- Fixed core of a drone's outrunner motor: it carries the bearings and the wound stator and is screwed to the arm.
- Heights are from the floor of the arm's recess, which is 24.3 mm across and 2.6 mm deep.
- Floor: 1.6 mm thick, with three holes for M2 × 4 screws from below on a 17 mm circle. A 4 mm wire hole lies 9 mm from the axis, midway between two screws. An 8 mm hole in the middle clears the lower bearing's inner ring, the shaft's end and its 7 mm clip.
- Bearings: two of 4 × 9 × 4 mm, at 0–4 and 7.2–11.2, with a spacer between their outer rings. The rotor pulls them upward with up to 10 N.
- Stator: 11 mm bore, steel from 4.8 to 10.8; its windings reach 1.2 mm further at both ends. Torque up to 0.16 N m.
- Three wires of 1.3 mm leave through the floor.
- The spinning bell's edge is at 3.5, its ceiling at 12.6. A 5.4 mm shaft collar turns above the upper bearing.
- 40,000 a year.

Both bearings must be in line, so they share one straight seat of 8.99 mm, bored in one chucking. That makes this a turned part. Aluminium 6061 is light and leads the stator's heat into the base.

The bearings go in from below, up to a 0.6 mm lip at the top. The lip takes the 10 N of lift, and its 7.5 mm hole clears the shaft's collar. The tube ends at 11.8 mm, 0.8 mm under the bell.

The stator is bonded on the 10.96 mm tube, whose wall is 1 mm. 0.16 N m at 5.5 mm radius is 29 N on about 207 mm² of glue, only 0.14 MPa. A shoulder of 12.6 mm diameter holds the steel at 4.8 mm, so the windings clear the flange by 1 mm.

The flange is 24 mm across and fills the recess's 2.6 mm depth. Its three M2 threads take the 2.4 mm of screw that passes the floor. A 3.6 mm hole lets out the wires. The base is anodised, with the bearing seat masked.

CAD program (CadQuery, mm):

```python
"""Motor base. z = 0 is the flange's top, 2.6 mm above the recess's floor; +z points to the propeller."""

import math
import cadquery as cq

BASE_D, BASE_THICK, TUBE_D, TUBE_TOP, MOTOR_PCD, LEAD_HOLE = 24, 2.6, 11, 9.2, 17, (-9, 3.6)
BEARING_D = 9
BEARING_WIDE = 4
BEARING_Z = (-2.6, 4.6)
STACK = (2.2, 8.2)


def polar(r, degrees):
    return r * math.cos(math.radians(degrees)), r * math.sin(math.radians(degrees))


MOTOR_HOLES = [polar(MOTOR_PCD / 2, a) for a in (0, 120, 240)]
BEARING_TOP = BEARING_Z[1] + BEARING_WIDE
BEARING_SEAT_D = BEARING_D - 0.01
MOTOR_BASE = [(BEARING_D / 2 + 0.3, -BASE_THICK), (BASE_D / 2 - 0.3, -BASE_THICK), (BASE_D / 2, -BASE_THICK + 0.3), (BASE_D / 2, 0), (6.3, 0), (6.3, STACK[0]), (TUBE_D / 2 - 0.02, STACK[0]), (TUBE_D / 2 - 0.02, TUBE_TOP),
              (3.75, TUBE_TOP), (3.75, BEARING_TOP), (BEARING_SEAT_D / 2, BEARING_TOP), (BEARING_SEAT_D / 2, -BASE_THICK + 0.3)]

base = cq.Workplane("XZ").polyline(MOTOR_BASE).close().revolve(360, (0, 0, 0), (0, 1, 0))
base = (
    base.copyWorkplane(cq.Workplane("XY"))
    .pushPoints(MOTOR_HOLES)
    .hole(2)  # M2
)
base = (
    base.copyWorkplane(cq.Workplane("XY"))
    .pushPoints([(LEAD_HOLE[0], 0)])
    .hole(LEAD_HOLE[1])
)

result = base
```
